A safety switch has to sense when the robot's carriage passes over one spot of its floor track. Your part bridges the track's two beams and holds that switch. One per track, 20 a year.

Take x = 0 midway between the beams, y = 0 at the switch's middle and z = 0 at the beams' underside.

- The beams are mild steel tubes from x = ±80 to ±140. They belong to a frame that is welded in the shop and coated afterwards.
- The switch stands at x = 60 on a foot 32 wide, 64 long and 5 thick, with M5 x 16 screws at y = ±25. It is 74 high, weighs 180 g and senses aluminium within 8 mm.
- The carriage's aluminium underside passes at z = 80.
- A cable duct runs below, its top at z = -16.

The switch must not shift when someone steps on the track.

The switch must stand at a fixed height. With its foot level with the beams' underside, its face is at z = 74 and the carriage passes 6 mm above, inside the 8 mm range. So the part is a flat plate that lies under both beams.

It is S235, the same steel as the beams, and is welded to them, so there is no joint to work loose underfoot. At 240 mm long it laps 40 mm under each beam, which gives room for the welds. It is 80 mm wide, 16 mm more than the switch's foot is long.

The plate is 12 mm thick. An M5 x 16 screw through the 5 mm foot then has 11 mm of thread, and the underside still clears the duct by 4 mm. The outline is laser-cut with R10 corners, and two M5 holes are tapped right through. It is coated with the frame, since welding would burn an earlier coat.

CAD program (FreeCAD, mm):

```python
"""Switch strip. It is welded under both beams, and carries the zone switch.

The brief's origin lies at (0, 980, 36) in this program, whose z starts at the floor.
"""

import FreeCAD as App
import Part
from FreeCAD import Vector

UP = Vector(0, 0, 1)


class Screws:
    """A pattern of like screws: the way that their heads face, and the points where the heads bear."""

    def __init__(self, d, length, way, seats):
        self.d = d
        self.length = length
        self.way = way
        self.seats = seats


def both(value, middle=0):
    return (middle - value, middle + value)


FOOT_H = 24
SLEEPER_T = 12
ZONE_SWITCH_AT = (60, 980)
ZONE_SWITCH_FOOT = (64, 5)
SWITCH_STRIP = (240, 80)
BED_Z = FOOT_H + SLEEPER_T
ZONE_SWITCH_SCREWS = Screws(5, 16, UP, [Vector(ZONE_SWITCH_AT[0], y, BED_Z + ZONE_SWITCH_FOOT[1]) for y in both(25, ZONE_SWITCH_AT[1])])


def rounds(d, starts, way, length):
    """Cylinders that start at the points and run along the way."""
    return [Part.makeCylinder(d / 2, length, start, way) for start in starts]


def tapped_holes(screws, through):
    """Threads for the screws, through all that lies so far past their tips."""
    return rounds(screws.d, screws.seats, screws.way * -1, screws.length + through)


strip = Part.makeBox(
    SWITCH_STRIP[0], SWITCH_STRIP[1], SLEEPER_T,
    Vector(-SWITCH_STRIP[0] / 2, ZONE_SWITCH_AT[1] - SWITCH_STRIP[1] / 2, FOOT_H),
)
corners = [e for e in strip.Edges if abs(e.BoundBox.ZLength - SLEEPER_T) < 0.01]
strip = strip.makeFillet(10, corners)
for hole in tapped_holes(ZONE_SWITCH_SCREWS, through=SLEEPER_T):
    strip = strip.cut(hole)

result = strip
Part.show(result)
```
